Design the piece that holds the moving electrode of an RF vacuum capacitor, guides it on a ceramic pin over a 9 mm upward stroke, and passes 70 A rms from a bellows to the electrode. With the fixed electrode's plate as zero and the electrodes fully meshed, the fixed strips end at 9.5 mm; the moving spiral, of 0.15 mm strip in twenty turns at 0.8 mm pitch between radii of 5 and 21 mm, has its upper edge at 10.8 mm and its tips at 0.8 mm; the pin is 5.97 mm across, has a flute along it that vents the hole it enters, and ends at 23 mm; the bellows' end, 23.92 mm inside, spans 12.8 to 14.8 mm; and a steel drive sleeve starts at 14.8 mm with a socket 15 mm wide and 12.5 mm deep. It works inside a 45 mm ceramic bore, seals the vacuum there from the air in the bellows, is joined at 900 and 800 °C, is pressed downward with 35 to 100 N, and must never let the spirals touch the opposite plates, even before the drive is fitted; 3,000 a year.

Four neighbours meet here on one axis, so all their seats are turned on one piece. Oxygen-free copper carries the current and is clean enough for the vacuum and the furnace.

The disc is 43 mm across and 2.5 mm thick, and clears the ceramic by 1 mm. A spark-eroded groove, 0.18 mm wide and 0.5 mm deep, holds the strip at its pitch. The rims are broken by 0.3 mm, because a sharp edge raises the electric field.

The disc alone is too thin to guide on the pin. A 14.95 mm stem rises from it, and the 6 mm pin hole runs 13.1 mm deep into this stem. At full mesh 12.7 mm of pin is engaged, and 3.7 mm remains after the stroke. The hole's end meets the pin 0.4 mm past full mesh, so without the drive the strips still stop 0.4 mm short of the plates. The hole stays blind: the 2.9 mm of copper above it keeps the bellows' air out of the vacuum.

The stem also enters the sleeve's socket by 11.5 mm. Below it, a 23.87 mm step centres the bellows with a braze gap of 0.025 mm a side.

The model, in CadQuery:

```python
"""Carrier, from the disc's underside up: at full mesh its zero lies 10.3 mm above the fixed electrode's plate.

Heights named _Z count from the capacitor's foot.
"""

import math

import cadquery as cq

PLAY = 0.05  # braze gaps, taken off the shaft
FOOT_T = 1
COLLAR_T = 0.6
STEM_H = 5.7
PLATE_D = 43
PLATE_T = 4
STRIP_T, STRIP_H, GAP, SPIRAL_R, HALF_TURNS = 0.15, 10, 0.25, 5, 40
GROOVE_W, GROOVE_DEPTH, GROOVE_RUN_ON = 0.18, 0.5, 10  # it runs on by so many degrees past the strip's end
TIP_GAP = 0.8  # at full mesh: 8.7 mm of overlap at 112 pF a mm, and some 50 pF from edges and ends
PIN_D = 6
PIN_L = 30
PIN_SEAT = 7
OVERRUN = 0.4  # without the drive, the carrier rests on the pin so far past full mesh, with the spirals' edges clear
CARRIER_T = 2.5
CARRIER_H = 16
SOCKET_D = 15
BELLOWS_BORE = 24
CUFF_L = 2  # a cuff at each end is brazed over a spigot
BELLOWS_COPPER = 0.04  # plated on each face, inside the cuffs too
LEAD = 0.75
TURNS_OUT = 4
EDGE = 0.3  # broken edges
LIFT = TURNS_OUT * LEAD
FIXED_Z = FOOT_T + STEM_H + COLLAR_T + PLATE_T
CARRIER_Z = FIXED_Z - GROOVE_DEPTH + STRIP_H + TIP_GAP + LIFT
PIN_Z = FIXED_Z - PIN_SEAT
PIN_BORE_L = PIN_Z + PIN_L + OVERRUN - (CARRIER_Z - LIFT)
CUFF_SPIGOT_D = BELLOWS_BORE - 2 * BELLOWS_COPPER - PLAY
SPIRAL_RADII = [SPIRAL_R + k * (STRIP_T + GAP) for k in range(HALF_TURNS)]


def spiral(width, run_on=0):
    """A two-centre spiral band; a second one, turned half round, runs midway between its turns."""

    def point(k, side, angle):
        centre = -(-1) ** k * (STRIP_T + GAP) / 2
        r = SPIRAL_RADII[k] + side
        a = math.radians(angle)
        return (centre + r * math.cos(a), r * math.sin(a))

    inner = (STRIP_T - width) / 2
    outer = inner + width
    arcs = []
    for k in range(HALF_TURNS):
        start = 180 * (k % 2)
        arcs.append((k, start, start + 180 + run_on * (k == HALF_TURNS - 1)))

    band = cq.Workplane("XY").moveTo(*point(0, inner, 0))
    for k, start, end in arcs:
        band = band.threePointArc(point(k, inner, (start + end) / 2), point(k, inner, end))
    k, start, end = arcs[-1]
    band = band.lineTo(*point(k, outer, end))
    for k, start, end in reversed(arcs):
        band = band.threePointArc(point(k, outer, (start + end) / 2), point(k, outer, start))
    return band.close()


socket = (
    cq.Workplane("XY")
    .circle((SOCKET_D - PLAY) / 2)
    .extrude(CARRIER_H)
    .faces(">Z")
    .edges()
    .chamfer(EDGE)
)
spigot = cq.Workplane("XY").circle(CUFF_SPIGOT_D / 2).extrude(CARRIER_T + CUFF_L)
pin_bore = cq.Workplane("XY").circle(PIN_D / 2).extrude(PIN_BORE_L)
groove = spiral(GROOVE_W, GROOVE_RUN_ON).extrude(GROOVE_DEPTH).rotate((0, 0, 0), (0, 0, 1), 180)

carrier = (
    cq.Workplane("XY")
    .circle(PLATE_D / 2)
    .extrude(CARRIER_T)
    .edges("%CIRCLE")
    .chamfer(EDGE)
    .union(spigot)
    .union(socket)
    .cut(pin_bore)
    .cut(groove)
)

result = carrier
```
